Joins a hip drive to a tubular arm. Datum: hip axis (x forward, y up) and the drive's seat; depths run toward the wearer, in mm.

- Drive: 56 pilot, six M3 on a circle of 87, first at 30°, heads on the wearer's side.
- Arm face: depth 18.5, wall 1.5; two 7 mm holes for M5 at (8.4, 62.6) and (27.5, 43.5); a cable passes midway, in a glued bush 9.2 outside. Moment there: 35 N m.
- Crank: 22 wide, depth 4.5 to 9.5. It must stop at 125° forward, 66 to 78 from the axis, through 5 mm of rubber (584 N), and at 35° back, 53 from the axis, through 2 mm.
- Covers: M3 right through at (−44.3, −33.7), (−46, 54), (52.4, 61.1). The inner cover seats at depth 12.5; the outer one, which holds the threads, at depth 0.
- Sensor board: seat depth 12.5, M3 at (±6.5, 32.5), locating holes 3.05 at (±13, 32.5).
- 120 a year.

Six neighbours need places that hold to each other, so one piece is milled from 7075-T6 plate in two set-ups and anodised.

The body is a 3 mm disc with spokes 13 mm wide and a web under arm post and front stop. Everything else stands on its inner side.

At the arm, 35 N m over 27 mm is about 1,300 N a screw. Short spigots of 6.85 mm enter the arm's holes and take it by form: 1,300 / (6.85 × 1.2) = 160 MPa on the arm's wall, before the clamped joint takes its share.

Two cover screws fall where the crank must stop, so those posts do both jobs. The front one is a block 20 × 8 mm with round ends. The 584 N acts about 4 mm from its root and bends it by only 13 MPa.

A rail carries the sensor board on two pegs and two M3 threads. Four 12 mm windows save mass.

The part in build123d (millimetres):

```python
"""Right pod plate.

The origin lies on the hip axis, 18 mm from the drive's seat toward the wearer. z points away from the wearer, so a depth in the brief is 18 - z.
"""

import functools
import math
from build123d import *

ARM_RISE = 105
FLEXION, EXTENSION, OVERTRAVEL = 120, 30, 5
LEAD = 0.3  # lead-in chamfer
SLIP = 0.04
CLEAR = {2.5: 2.9, 3: 3.4, 4: 4.5, 5: 5.5}
PITCH = {2.5: 0.45, 3: 0.5, 4: 0.7, 5: 0.8}
SUNK_HEAD = 2.24  # ISO 10642 head, in diameters
BOARD_T = 1.6
ARM_DIP = 45
ARM_KNEE = -34
ARM_GAP = 0.5  # to the pod's cover
ARM_BOLTS_AT = (60, 87)
ARM_SPIGOT = (7, 0.15, 1.2)
ARM_CABLE_AT, ARM_BUSH = sum(ARM_BOLTS_AT) / 2, dict(seat=9.5, bore=7.2, flange=12)
RAIL_Y, RAIL_W, RAIL_SCREW_X, RAIL_PEG_X, RAIL_PEG_D, RAIL_TAP = 32.5, 7, 6.5, 13, 3, (7.5, 9)  # on the pod plate, for the sensor board
PLATE_Z, PLATE_T, POST_D, POST_Z, ARM_POST_D, SPOKE_W, WEB_EDGE = 15, 3, 8, 5.5, 14, 13, 7
BUMPER_D = 12
BUMPER_REACH = 53
STOP_REACH, STOP_PAD_T = (66, 78), 5  # the front stop's block, along the crank; the rubber between the two
DRIVE_D, PILOT_D, DRIVE_SCREW_R = 95, 56, 43.5
BASE_Z = PLATE_Z + PLATE_T
PLATE_SCREW_ANGLES = range(30, 390, 60)
PLATE_WINDOW_D, PLATE_WINDOW_R, PLATE_WINDOW_ANGLES = 12, 36, (0, 180, 240, 300)
CRANK_W = 22


def polar(r, degrees):
    return r * math.cos(math.radians(degrees)), r * math.sin(math.radians(degrees))


def prism(outline, plane, start, end):
    """The outline, laid on the plane and drawn from start to end along its normal."""
    return Part([Solid.extrude(plane.offset(start) * face, plane.z_dir * (end - start)) for face in outline.faces()])


def rod(plane, u, v, d, start, end):
    return Solid.make_cylinder(d / 2, end - start, Plane(plane.from_local_coords((u, v, start)), x_dir=plane.x_dir, z_dir=plane.z_dir))


def chamfered(profile):
    """The corners (r, z) of a turned profile; a third number breaks that corner."""
    points = []
    for before, corner, after in zip(profile[-1:] + profile[:-1], profile, profile[1:] + profile[:1]):
        for other in (before, after) if len(corner) > 2 else ():
            step = corner[2] / math.dist(corner[:2], other[:2])
            points.append((corner[0] + (other[0] - corner[0]) * step, corner[1] + (other[1] - corner[1]) * step))
        points += [corner] * (len(corner) == 2)
    return points


def turned(profile):
    with BuildPart(mode=Mode.PRIVATE) as body:
        with BuildSketch(Plane.XZ):
            Polygon(*chamfered(profile), align=None)
        revolve(axis=Axis.Z)
    return body.part


def tap_hole(d, thread, drill):
    """A blind tapped hole, down from z = 0."""
    core = (d - PITCH[d]) / 2
    return turned([(0, 0), (d / 2, 0), (d / 2, -thread), (core, -thread), (core, -drill), (0, -drill - core * math.tan(math.radians(20)))])


def sunk_hole(d, depth):
    """A countersunk clearance hole, down from z = 0."""
    head, hole = SUNK_HEAD * d / 2, CLEAR[d] / 2
    return turned([(0, 0), (head, 0), (hole, hole - head), (hole, -depth), (0, -depth)])


def pin_hole(d, depth):
    """A reamed hole with its lead-in, down from z = 0."""
    return turned([(0, 0), (d / 2 + LEAD, 0), (d / 2, -LEAD), (d / 2, -depth), (0, -depth)])


def down(x, y, z):
    """A place on a face that looks toward -z."""
    return Location((x, y, z), (180, 0, 0))


def sharp(outline):
    """The corners of a sketch at which its edges aren't tangent."""
    ends = [(edge @ t, edge % t) for edge in outline.edges() for t in (0, 1)]
    return [v for v in outline.vertices() if abs(Vector.dot(*[way for at, way in ends if (at - Vector(v)).length < 0.001])) < 0.999]


def on_dip(s):
    """The point of the arm's last run, s from the knee, in the pod's x and y."""
    return ARM_KNEE + polar(s, -ARM_DIP)[0], ARM_RISE + polar(s, -ARM_DIP)[1]


def stop_place(angle, side, reach, gap):
    """The middle of a post that stands gap off the crank's flank when the leg is angle forward of hanging."""
    along, off = polar(reach, angle - 90), polar((CRANK_W + POST_D) / 2 + gap, angle - 90 + side * 90)
    return round(along[0] + off[0], 1), round(along[1] + off[1], 1)


BUMPER_AT = stop_place(-EXTENSION - OVERTRAVEL, -1, BUMPER_REACH, (BUMPER_D - POST_D) / 2)
STOP_L, STOP_TURN = STOP_REACH[1] - STOP_REACH[0], FLEXION + OVERTRAVEL - 90
STOP_AT = Location(stop_place(FLEXION + OVERTRAVEL, 1, STOP_REACH[1], STOP_PAD_T), STOP_TURN) * Pos(-STOP_L / 2, 0)  # the middle of the front stop's block
POD_SCREWS = [BUMPER_AT, (-46, 54), tuple((STOP_AT * Pos(STOP_L / 2, 0)).position)[:2]]


def post_outlines(grow=0):
    """The plate's two round posts, and the front stop's block."""
    r = POST_D / 2 + grow
    with BuildSketch(mode=Mode.PRIVATE) as posts:
        with Locations(*POD_SCREWS[:-1]):
            Circle(r)
        with Locations(STOP_AT):
            SlotCenterToCenter(STOP_L, 2 * r)
    return posts.sketch


def arm_post_outline(grow=0):
    with BuildSketch(mode=Mode.PRIVATE) as outline:
        with Locations(on_dip(ARM_CABLE_AT)):
            SlotCenterToCenter(ARM_BOLTS_AT[1] - ARM_BOLTS_AT[0], ARM_POST_D + 2 * grow, rotation=-ARM_DIP)
    return outline.sketch


SENSOR_BOARD_Z = POST_Z - BOARD_T
SENSOR_SCREWS, SENSOR_PEGS = ([(s * x, RAIL_Y) for s in (-1, 1)] for x in (RAIL_SCREW_X, RAIL_PEG_X))
ARM_TAP, SPIGOT_Z = (11.5, 14), -ARM_GAP - ARM_SPIGOT[2]


@functools.cache
def make_right_pod_plate():
    """Carries the drive on the arm's end; its posts hold the covers, two of them stop the crank, and its rail carries the sensor board."""
    with BuildPart() as plate:
        with BuildSketch(Plane.XY.offset(PLATE_Z)) as outline:
            Circle(DRIVE_D / 2)
            for x, y in POD_SCREWS[:-1]:
                with Locations(Location((x / 2, y / 2), math.degrees(math.atan2(y, x)))):
                    SlotCenterToCenter(math.hypot(x, y), SPOKE_W)
            web = Polygon((WEB_EDGE, 0), POD_SCREWS[-1], on_dip(ARM_BOLTS_AT[0]), (-WEB_EDGE, DRIVE_D / 2 - WEB_EDGE - 2), align=None, mode=Mode.PRIVATE)
            add(offset(web, WEB_EDGE, mode=Mode.PRIVATE))  # under the arm post and the front stop
            fillet(sharp(outline), 3.2)
        extrude(amount=PLATE_T)
        add(prism(arm_post_outline(), Plane.XY, -ARM_GAP, PLATE_Z))
        add([rod(Plane.XY, *on_dip(s), ARM_SPIGOT[0] - ARM_SPIGOT[1], SPIGOT_Z, 0) for s in ARM_BOLTS_AT])  # they stand in the arm's holes and take the torque
        add(rod(Plane.XY, *on_dip(ARM_CABLE_AT), ARM_BUSH["seat"], -1, BASE_Z), mode=Mode.SUBTRACT)
        add(prism(post_outlines(), Plane.XY, POST_Z, PLATE_Z))
        add([rod(Plane.XY, x, y, CLEAR[3], 0, BASE_Z) for x, y in POD_SCREWS], mode=Mode.SUBTRACT)
        with BuildSketch(Plane.XY.offset(POST_Z)):
            with Locations((0, RAIL_Y)):
                SlotCenterToCenter(2 * RAIL_PEG_X, RAIL_W)
        extrude(amount=PLATE_Z - POST_Z)
        add([rod(Plane.XY, x, y, RAIL_PEG_D - SLIP, SENSOR_BOARD_Z, POST_Z) for x, y in SENSOR_PEGS])
        with Locations(*[down(x, y, POST_Z) for x, y in SENSOR_SCREWS]):
            add(tap_hole(3, *RAIL_TAP), mode=Mode.SUBTRACT)
        add([rod(Plane.XY, *polar(PLATE_WINDOW_R, a), PLATE_WINDOW_D, PLATE_Z, BASE_Z) for a in PLATE_WINDOW_ANGLES], mode=Mode.SUBTRACT)
        with Locations((0, 0, BASE_Z)):
            add(pin_hole(PILOT_D, PLATE_T), mode=Mode.SUBTRACT)
        with Locations(*[down(*polar(DRIVE_SCREW_R, a), PLATE_Z) for a in PLATE_SCREW_ANGLES]):
            add(sunk_hole(3, PLATE_T), mode=Mode.SUBTRACT)
        with Locations(*[down(*on_dip(s), SPIGOT_Z) for s in ARM_BOLTS_AT]):
            add(tap_hole(5, *ARM_TAP), mode=Mode.SUBTRACT)
    return plate.part


result = make_right_pod_plate()
```
